- Keeps a carriage from rolling off the end of its rail during service, when the belt and the normal buffers are off. Powered runs end earlier, at those buffers.
- Datum: the rail's end, on its underside.
- An upright profile, 40 × 40 mm, closes the rail there. Its lower face is flush with the rail's underside and has an M8 thread, 11 mm deep, 20 mm outward from the datum.
- The roller to be caught runs under the rail on its centre line. Its axis is 26 mm below the underside, its radius is 20.5 mm and its width 16 mm.
- Load: a push by hand of 100 N along the rail.
- Splashes and manure.
- One at each end of the rail, 40 a year.

A single screw and a roller that hangs below the rail suggest a plain angle. The foot lies under the upright profile, and the leg hangs down at the rail's end in the roller's path. The leg is 40 mm long, so it reaches well past the axis at 26 mm, where the roller touches. At 20 mm wide it covers the 16 mm roller.

The foot is 32 mm long with a 9 mm hole 20 mm from the heel. Its weakest section is at that hole, where 11 mm of width remains. There 100 N × 24.5 mm gives about 150 MPa in 3 mm sheet, below the 205 MPa at which 304 yields.

It is laser-cut and takes one bend with a 3 mm inside radius. Stainless needs no coating after cutting. The foot's outer end presses on the profile when the leg is pushed, so one screw is enough.

The part in CadQuery (millimetres):

```python
"""End stop, drawn upside down: the origin is the datum, x runs outward under the upright profile, and the leg, which hangs down in use, points to +Z."""

import cadquery as cq

CLEAR = {3: 3.4, 4: 4.5, 5: 5.5, 6: 6.6, 8: 9}
ANGLE_T, ANGLE_W, ANGLE_FOOT, ANGLE_LEG, ANGLE_EDGE = 3, 20, 20, 28, 12  # holes from the heel, metal beyond them

t = radius = ANGLE_T
foot, leg = ANGLE_FOOT + ANGLE_EDGE, ANGLE_LEG + ANGLE_EDGE

result = (
    cq.Workplane("XZ")
    .moveTo(foot, 0)
    .lineTo(foot, t)
    .lineTo(t + radius, t)
    .tangentArcPoint((t, t + radius), relative=False)
    .lineTo(t, leg)
    .lineTo(0, leg)
    .lineTo(0, t + radius)
    .tangentArcPoint((t + radius, 0), relative=False)
    .close()
    .extrude(ANGLE_W / 2, both=True)
    .edges("(|Z and >X) or (|X and >Z)")
    .fillet(2)
    .copyWorkplane(cq.Workplane("XY"))
    .moveTo(ANGLE_FOOT, 0)
    .circle(CLEAR[8] / 2)
    .cutBlind(t)
)
```
